- Carries torque from a gear wheel to a pump head that the user pulls off and pushes on by hand.
- Datum: z = 0 where the head seats, +z into the drive.
- Pump rotor: ends in a flat tang, 2.8 mm thick and 11 mm wide, with its tip at z 10. It may sit about 0.2 mm off the axis.
- Front bearing 12 × 28 × 8: z 11 to 19.
- Gear wheel: bore 12 mm, hub 22 mm, z 22 to 40, with a 4 mm cross hole at z 35.
- Rear bearing 8 × 22 × 7: z 45 to 52. A spring behind its outer ring pushes the shaft forward.
- 1.27 N m in both directions, up to 600 rpm. Gear force 42 N at a 30.6 mm radius.
- 2,000 pieces a year.

A tang that is pushed in by hand and may sit off centre wants a plain slot. This one is 3.2 mm wide for the 2.8 mm tang, which leaves 0.2 mm each way and no more, with 0.7 mm lead-ins. It starts at z = 4.5 and is 6.5 mm deep: the tang's tip stays 1 mm off the floor, and the slot stops where the front bearing begins, so the inner ring grips a whole shaft.

With the tang on the axis, each side of the slot takes about 1,270 / 11 = 115 N at the tang's edge. Off the axis, only one edge touches while the offset lies across the slot, and each side in turn takes up to 1,270 / 5.5 = 231 N, once a turn. Hence 42CrMo4, turned, slotted, cross drilled, hardened, and ground on all seats in one holding.

A 15 mm collar between z = 19 and 22 locates the front bearing on one side and the wheel on the other. The rear step, from 12 to 8 mm, stops the second bearing. Bearing seats are 0.006 mm over size for a light press; the wheel's seat is 0.02 mm under, so it slides on before pinning. Torsion across the cross hole is only 1,270 / (π × 12³ / 16 − 4 × 12² / 6) = 5 MPa, before its notch effect.

The model, in CadQuery:

```python
"""Output shaft. Along +Z from the drive face, with the slot for the rotor's tang in front."""

import cadquery as cq

LEAD = 0.7
SLOT_W = 3.2
SLOT_DEPTH = 6.5
ROOT_R = 0.5
SLOT_BACK = 4.5  # the slotted end lies this far behind the seats of a head's bosses, on the drive and on a head alike, so that heads stack
BOX_Y = 45
FRONT_SEAT_Z = 34
FRONT_BEARING, REAR_BEARING = (12, 28, 8), (8, 22, 7)  # sealed 6001 and 608
SHAFT_GRIP = 0.006
OUTPUT_Y, OUTPUT_D, COLLAR_D, WHEEL_Y = SLOT_BACK, 12, 15, 22
WHEEL_PIN = 4
WHEEL_PIN_Z = 13
CHAMFER = 0.4
FRONT_BEARING_Y = BOX_Y - FRONT_SEAT_Z
OUTPUT_STEPS = [(OUTPUT_D + SHAFT_GRIP, FRONT_BEARING_Y + FRONT_BEARING[2]), (COLLAR_D, WHEEL_Y), (OUTPUT_D - 0.02, BOX_Y),
                (REAR_BEARING[0] + SHAFT_GRIP, BOX_Y + REAR_BEARING[2])]  # diameter, and where it ends


def milled(width, depth):
    """A cut along X below z = 0, with the cutter's corner radius at its floor and a lead-in at its mouth."""
    flank = [(width / 2, -depth), (width / 2, -LEAD), (width / 2 + LEAD, 0)]
    return (
        cq.Workplane("YZ")
        .polyline(flank + [(-y, z) for y, z in flank[::-1]])
        .close()
        .extrude(COLLAR_D, both=True)
        .edges("|X")
        .edges("<Z")
        .fillet(ROOT_R)
    )


shaft = cq.Workplane("XY")
start = OUTPUT_Y
for d, end in OUTPUT_STEPS:
    shaft = shaft.union(cq.Workplane("XY", origin=(0, 0, start)).circle(d / 2).extrude(end - start))
    start = end
shaft = shaft.faces("<Z or >Z").edges().chamfer(CHAMFER)

slot = milled(SLOT_W, SLOT_DEPTH).rotate((0, 0, 0), (1, 0, 0), 180).translate((0, 0, OUTPUT_Y))
pin_hole = (
    cq.Workplane("YZ", origin=(0, 0, WHEEL_Y + WHEEL_PIN_Z))
    .circle(WHEEL_PIN / 2)
    .extrude(COLLAR_D, both=True)
)

result = shaft.cut(slot).cut(pin_hole)
```
